Cooling air leaves a generator's battery box through slots in its lid, all within a circle of 136 mm. Rain splashing on the lid must not run into them. We need an upstand round the slots that also holds a foam filter disc, 150 mm across and 15 mm thick. A rain hood covers the place: its underside is 90 mm above the lid and its rim hangs down to 75 mm. The filter is changed by hand from the side, under that rim, without taking the hood off. The upstand carries no load but lives outdoors. Twenty a year.

A short length of round tube does all of this, so I saw it from stock and weld it to the lid. S235 welds readily to a steel lid and is painted with it.

The tube is 152.4 x 2 mm. Its bore of 148.4 mm surrounds the 136 mm circle of slots and is slightly smaller than the 150 mm filter, so the foam grips without a clip.

The height is 40 mm. That holds the 15 mm disc well below the rim and keeps splashes out. It also leaves 35 mm under the hood's edge, through which the filter can be slid in. Above the tube 50 mm remains to the hood. Round the circumference that is about 23,000 mm², more than the tube's own bore of 17,300 mm², so the hood does not throttle the air.

CAD program (build123d, mm):

```python
"""Air stack."""

from collections import namedtuple
from build123d import *

Round = namedtuple("Round", "d wall")  # round tube; wall 0 is rod
STANDING = (Align.CENTER, Align.CENTER, Align.MIN)
STACK, STACK_L = Round(152.4, 2), 40  # air outlet under the hood


def profile(section):
    """The section of a tube or rod."""
    with BuildSketch() as sketch:
        if isinstance(section, Round):
            Circle(section.d / 2)
            if section.wall:
                Circle(section.d / 2 - section.wall, mode=Mode.SUBTRACT)
        else:
            RectangleRounded(section.w, section.h, 1.5 * section.wall)
            RectangleRounded(section.w - 2 * section.wall, section.h - 2 * section.wall, 0.5 * section.wall, mode=Mode.SUBTRACT)
    return sketch.sketch


def drill(holes):
    """Cuts the holes into the part that is being built."""
    for hole in holes:
        with Locations(Plane(hole.at, z_dir=hole.along)):
            Cylinder(hole.d / 2, hole.depth, align=STANDING, mode=Mode.SUBTRACT)


section = STACK
length = STACK_L
holes = ()

with BuildPart() as length_of_stock:
    extrude(profile(section), amount=length)
    drill(holes)

result = length_of_stock.part
```
